Lower part of a drone's motor pod: it clamps the arm from below and houses the speed controller. Datum: motor axis on arm axis, x outward, z up.

- Arm: 16 mm tube with a 1 mm wall, ending at x = -22.5, with a 4 x 24 mm slot below and a like one above, centred at x = -38. The controller's leads run inside.
- Upper part: meets this one at z = 0 along the tube. Under the motor its deck is at z = 4, and weak inboard of the motor axis.
- Tail screws: x = -51.5 and -25.5, y = ±12, in 4.5 mm sleeves down to z = -6. They close the joint by 0.2 mm.
- Nose screws: M3, ending in this part, at x = 16, y = ±13.5.
- Leg bracket: under the keel at z = -10.5, and beside the tube up to z = -6, where it bears on this part from below and the tail screws end in its inserts. It has 3.4 mm locating openings at x = -43 and -31, and M3 screws from below at x = 5, y = ±11.5.
- Controller: 26 x 14 x 5 mm on a 2 mm pad.

The leg can twist the tube with 6.4 N m. 400 a year.

A clamp, a housing and a mounting face in one curved piece suit sintered PA12, which needs neither supports nor a mould.

The room has 2 mm walls in an egg-shaped plan, 35 mm wide. The controller lies on its pad, with two stops just ahead of it. Behind it, a half sleeve holds the tube. Its key, 4.04 mm wide, enters the slot, so the twist doesn't depend on friction. Shared with the upper part's key, 6.4 N m gives about 22 MPa on the flanks.

Four ears, 5.8 mm thick, flare into the sleeve by webs. Their 4.8 mm holes let the sleeves slide while the joint closes.

Inboard of the motor axis the rim stays 0.6 mm under the deck, more than the 0.2 mm closing travel, so it can't press on the weak part. Ahead of the axis it seats fully, at the nose screws.

Bosses take heat-set inserts, from above at the nose and from below in the keel. Two 3.2 mm pegs under the keel locate the bracket.

CAD program (FreeCAD, mm):

```python
"""Pod bowl. Lower half of the arm clamp, with the speed controller's room."""

import math
import FreeCAD as App
import Part
from FreeCAD import Vector

MOTOR_R = 250
M3 = 3
INSERT_L, INSERT_WALL = 4, 0.5
CLAMP_GAP = 0.4  # left between the halves of a tube clamp when they grip
LIMITER_D = 4.5
ARM_D = 16
ARM_FROM = 68.5
ARM_L = 159
END_PLAY = 0.5
KEY_W, KEY_PRESS, KEY_TIP = 4, 0.04, 6.2  # a key on each clamp half enters a slot in the tube's wall, takes the arm's twist and leaves the bore free
POD_KEY = (-38, 24)
PILOT_D = 3.2
PILOT_H = 1.2
WIRE_WAY_D, LEAD_IN = 13, 0.5
POD_TAIL, TUBE_END = -58, ARM_FROM + ARM_L + END_PLAY - MOTOR_R
HOOD_ROWS = ((-58, 10.4, 10.2), (-52, 11.4, 11.2), (-44, 12, 12.2), (-31, 12, 12.6), (-23, 11.6, 12), (-17, 10.6, 9.6))  # x, half width, height
KEEL_Z = -10.5
RIM_Z = 4
POD_WALL = 2
BOWL_TAIL, SEAM_RAMP = -21, 4
RIM_RELIEF = 0.6  # inboard of the motor's axis the bowl's rim stays this far under the deck, so that the clamp's draw doesn't press it into the deck's neck
BOWL_ROWS = ((KEEL_Z, 18.5, 12.5), (-7, 22.5, 15.8), (-1.5, 25, 17.5), (RIM_Z, 24.5, 17.2))  # z, nose, half width
BOWL_PLAN = ((-8, 0.92), (4, 1))  # x, share of the half width
BOWL_NOSE = ((0.58, 0.9), (0.88, 0.54))  # shares of nose and half width
EAR_X, EAR_Y, EAR_D, EAR_FOOT = (-51.5, -25.5), 12, 8, -6
EAR_FLARE, EAR_ROOT_Y, EAR_FILLET = 35, 10, 0.8  # each ear flares into the sleeve by two webs, and its seat has a rounded root
GUSSET_TOP = (5.5, 9)  # the upper part's webs rise toward its sleeve: y and z; here only y = 5.5 counts, the inner end of the webs
NOSE_EAR, NOSE_FOOT, BOSS_D = (16, 13.5), -8.5, 7.6
RIB_D = 3.4
BOWL_RIB = (11.4, -3.2)
INTAKE_X = -16.5
ESC_STOP = ((7.6, 9.6), (6, 13.5))
PRINT_PLAY = 0.3
KEEL_SCREW = (5, 11.5)
KEEL_BOSS_Z = -4
KEEL_PILOTS = ((-43, 0), (-31, 0))
FAR = 100

ORIGIN = Vector(0, 0, 0)
XY = App.Placement()
YZ = App.Placement(ORIGIN, App.Rotation(Vector(1, 1, 1), 120))  # x along y, normal +x
UNDER = App.Placement(ORIGIN, App.Rotation(Vector(1, 0, 0), 180))


def pair(x, y):
    return [(x, y), (x, -y)]


def turned(x, y, angle):
    a = math.radians(angle)
    return x * math.cos(a) - y * math.sin(a), x * math.sin(a) + y * math.cos(a)


def block(xs, ys, zs):
    """A box between two x, two y and two z."""
    return Part.makeBox(abs(xs[1] - xs[0]), abs(ys[1] - ys[0]), abs(zs[1] - zs[0]), Vector(min(xs), min(ys), min(zs)))


def rods(d, z0, z1, at=((0, 0),), on=XY):
    """Bosses or holes from z0 to z1 along a plane's normal."""
    return [Part.makeCylinder(d / 2, abs(z1 - z0), Vector(x, y, min(z0, z1))).transformed(on.toMatrix()) for x, y in at]


def lead_in(d, z, way, at=((0, 0),), on=XY):
    """Cutters that chamfer the mouth of a bore at z; way points out of it."""
    return [Part.makeCone(d / 2 - LEAD_IN, d / 2 + LEAD_IN, 2 * LEAD_IN, Vector(x, y, z - way * 2 * LEAD_IN),
                          Vector(0, 0, way)).transformed(on.toMatrix()) for x, y in at]


def pilots(root, z, at):
    """Chamfered pegs that stand down from a face at z and are rooted at a height above it."""
    pegs = rods(PILOT_D, root, z - PILOT_H + LEAD_IN, at)
    tips = [Part.makeCone(PILOT_D / 2 - LEAD_IN, PILOT_D / 2, LEAD_IN, Vector(x, y, z - PILOT_H)) for x, y in at]
    return pegs + tips


def insert_holes(d, z, at, on=XY):
    """Seats for heat-set inserts, down from z, with room for the screw's tip."""
    return rods(d + 2 * INSERT_WALL, z - INSERT_L, z, at, on) + rods(d + 0.2, z - INSERT_L - 1, z, at, on)


def arm_key(x, length):
    """The key as it stands in an upper half; this lower half adds it turned over."""
    r = (KEY_W + KEY_PRESS) / 2
    reach = (length - PRINT_PLAY) / 2 - r
    x0, x1, z = x - reach, x + reach, KEY_TIP
    slot = Part.Wire([
        Part.LineSegment(Vector(x0, -r, z), Vector(x1, -r, z)).toShape(),
        Part.Arc(Vector(x1, -r, z), Vector(x1 + r, 0, z), Vector(x1, r, z)).toShape(),
        Part.LineSegment(Vector(x1, r, z), Vector(x0, r, z)).toShape(),
        Part.Arc(Vector(x0, r, z), Vector(x0 - r, 0, z), Vector(x0, -r, z)).toShape(),
    ])
    key = Part.Face(slot).extrude(Vector(0, 0, ARM_D / 2 + LEAD_IN - KEY_TIP))
    return key.makeChamfer(LEAD_IN, [e for e in key.Edges if abs(e.CenterOfMass.z - KEY_TIP) < 1e-4])


def spot_faces(d, z, way, at):
    """Cutters for flat seats of diameter d at z, with a fillet round them; way points out of them."""
    cutter = Part.makeCylinder(d / 2 + EAR_FILLET, ARM_D)
    cutter = cutter.makeFillet(EAR_FILLET, [e for e in cutter.Edges if abs(e.CenterOfMass.z) < 1e-4])
    cutter = cutter.rotated(ORIGIN, Vector(1, 0, 0), 0 if way > 0 else 180)
    return [cutter.translated(Vector(x, y, z)) for x, y in at]


EARS = [ear for x in EAR_X for ear in pair(x, EAR_Y)]
NOSE_EARS, KEEL_SCREWS = pair(*NOSE_EAR), pair(*KEEL_SCREW)


def loft(wires):
    return Part.makeLoft(wires, True, False, False, 8)


def pod_barrel(rows):
    """The pod's sleeve round the arm, through elliptical sections."""
    return loft([Part.Wire(Part.Ellipse(Vector(x, half_width, 0), Vector(x, 0, height), Vector(x, 0, 0)).toShape())
                 for x, half_width, height in rows])


def pod_plan(z, nose, half_width, tail=BOWL_TAIL):
    """The egg-shaped plan of the pod under the motor."""
    side = [(tail, half_width * 2 / 3), *[(x, share * half_width) for x, share in BOWL_PLAN], *[(u * nose, v * half_width) for u, v in BOWL_NOSE]]
    points = [Vector(x, y, z) for x, y in [*side, (nose, 0), *[(x, -y) for x, y in reversed(side)]]]
    egg = Part.BSplineCurve()
    egg.interpolate(points)
    return Part.Wire([egg.toShape(), Part.LineSegment(points[-1], points[0]).toShape()])


def belly():
    return pod_barrel([(x, half_width, min(height, -KEEL_Z - 0.3)) for x, half_width, height in HOOD_ROWS])


def side_ribs(y, z):
    return [(y, z), (-y, z)]


def clamp_ears(z0, z1):
    """The four ears of a pod half, each with its two webs."""
    tip_x, tip_y = turned(EAR_D / 2, 0, EAR_FLARE)
    root_y, inner_y = EAR_ROOT_Y - EAR_Y, GUSSET_TOP[0] - EAR_Y
    root_x = tip_x + (tip_y - root_y) * math.tan(math.radians(EAR_FLARE))
    webs = Part.makePolygon([Vector(x, y, z0) for x, y in (
        (-tip_x, tip_y), (-root_x, root_y), (-root_x, inner_y), (root_x, inner_y), (root_x, root_y), (tip_x, tip_y))])
    tip = Part.Arc(Vector(tip_x, tip_y, z0), Vector(0, EAR_D / 2, z0), Vector(-tip_x, tip_y, z0)).toShape()
    ear = Part.Face(Part.Wire([*webs.Edges, tip])).extrude(Vector(0, 0, z1 - z0))
    return [ear.rotated(ORIGIN, Vector(0, 0, 1), 0 if y > 0 else 180).translated(Vector(x, y, 0)) for x, y in EARS]


room = loft([pod_plan(max(z, KEEL_Z + POD_WALL) + (z == RIM_Z), nose - POD_WALL, half_width - POD_WALL, BOWL_TAIL + POD_WALL)
             for z, nose, half_width in (BOWL_ROWS[0], *BOWL_ROWS[2:])])
room = room.cut(rods(BOSS_D + 1, KEEL_Z, FAR, NOSE_EARS))

part = loft([pod_plan(*row) for row in BOWL_ROWS])
part = part.fuse(belly())
seam = [(-FAR, -CLAMP_GAP / 2), (TUBE_END + 0.2, -CLAMP_GAP / 2), (TUBE_END + SEAM_RAMP + 0.5 - RIM_RELIEF, RIM_Z - RIM_RELIEF),
        (-RIM_RELIEF, RIM_Z - RIM_RELIEF), (0, RIM_Z), (FAR, RIM_Z)]
above = Part.makePolygon([Vector(x, -FAR, z) for x, z in [*seam, (FAR, FAR), (-FAR, FAR), seam[0]]])
part = part.cut(Part.Face(above).extrude(Vector(0, 2 * FAR, 0)))
part = part.multiFuse(clamp_ears(EAR_FOOT, -CLAMP_GAP / 2)
                      + rods(BOSS_D, NOSE_FOOT, RIM_Z, NOSE_EARS)
                      + rods(RIB_D, *EAR_X, side_ribs(*BOWL_RIB), YZ)).removeSplitter()
part = part.cut(spot_faces(EAR_D - 2 * LEAD_IN, EAR_FOOT, -1, EARS))
part = part.cut(room)

stops = [block(ESC_STOP[0], [s * y for y in ESC_STOP[1]], (KEEL_Z + POD_WALL, KEEL_BOSS_Z)) for s in (1, -1)]
part = part.multiFuse(rods(BOSS_D, KEEL_Z, KEEL_BOSS_Z, KEEL_SCREWS) + stops).removeSplitter()
part = part.cut(rods(ARM_D, POD_TAIL - 1, TUBE_END, on=YZ))
part = part.cut(rods(WIRE_WAY_D, TUBE_END, INTAKE_X, on=YZ))
part = part.cut(lead_in(ARM_D, POD_TAIL, -1, on=YZ))

key = arm_key(*POD_KEY).rotated(ORIGIN, Vector(1, 0, 0), 180)
part = part.fuse(key)
part = part.multiFuse(pilots(-ARM_D / 2, KEEL_Z, KEEL_PILOTS))
part = part.cut(rods(LIMITER_D + PRINT_PLAY, EAR_FOOT, 0, EARS))
part = part.cut(lead_in(LIMITER_D + PRINT_PLAY, -CLAMP_GAP / 2, 1, EARS))
part = part.cut(insert_holes(M3, RIM_Z, NOSE_EARS))
part = part.cut(insert_holes(M3, -KEEL_Z, KEEL_SCREWS, UNDER))

result = part.removeSplitter()
Part.show(result)
```
